Design the piece that holds the outer ring of a ball screw's support bearing against the shoulder in its block. Distances run from the bearing's rear face, along the axis.

The bearing is 19 mm outside and 12 wide, and may be up to 0.25 mm under its width. The block is 25 mm wide and ends at 4.5 mm; you may shape the bore behind the bearing. The inner ring, up to 12 mm across, turns at 3,000 rpm. So do a 9.5 mm spacer, up to 5 mm, and a 14 mm nut from there to 11.5 mm. A coupling begins at 13 mm.

The screw pushes 1,300 N either way, and the ring must never lift off its shoulder. The block has to come apart again for a new bearing. 300 a year.

The block leaves only 3 mm of wall beside the bearing, so I use a ring nut that fills the bore. It has an M21 × 1 thread and is 5 mm thick. It clamps evenly all round and follows the bearing's width tolerance simply by turning further.

Tightened to 8 N·m it presses with about 8/(0.2·0.021) = 1.9 kN, more than the 1.3 kN thrust, so the ring stays seated in both directions. Medium threadlocker on the thread keeps the nut from working loose, and still yields to a spanner when the bearing is changed.

The 16 mm bore leaves a 1.5 mm wide contact on the outer ring. It clears the inner ring by 2 mm all round and the 14 mm nut by 1 mm. Four slots, 3 wide and 1.2 deep, take a pin spanner from the rear.

It is turned from C45, with thread and bearing face in one chucking so that they are square. The face stays as turned, since grinding it in a second setup could spoil that, and the piece is blackened.

The model, in build123d:

```python
"""Retainer."""

from build123d import *

BLOCK_LIP_D = 16
RETAINER_D = 21
RETAINER_T = 5
RETAINER_EDGE = 0.6
RETAINER_SLOT_W, RETAINER_SLOT_DEPTH = 3, 1.2
UP = (Align.CENTER, Align.CENTER, Align.MIN)
DOWN = (Align.CENTER, Align.CENTER, Align.MAX)


def hole(d, depth, lead_in=0):
    Cylinder(d / 2, depth, align=DOWN, mode=Mode.SUBTRACT)
    if lead_in:
        Cone(d / 2, d / 2 + lead_in, lead_in, align=DOWN, mode=Mode.SUBTRACT)


with BuildPart() as retainer:
    Cylinder(RETAINER_D / 2, RETAINER_T, align=UP)
    chamfer(retainer.edges().filter_by(GeomType.CIRCLE), RETAINER_EDGE)
    with Locations((0, 0, RETAINER_T)):
        hole(BLOCK_LIP_D, RETAINER_T)
        with PolarLocations(0, 2, angular_range=180):
            Box(2 * RETAINER_D, RETAINER_SLOT_W, RETAINER_SLOT_DEPTH, align=DOWN, mode=Mode.SUBTRACT)

result = retainer.part
```
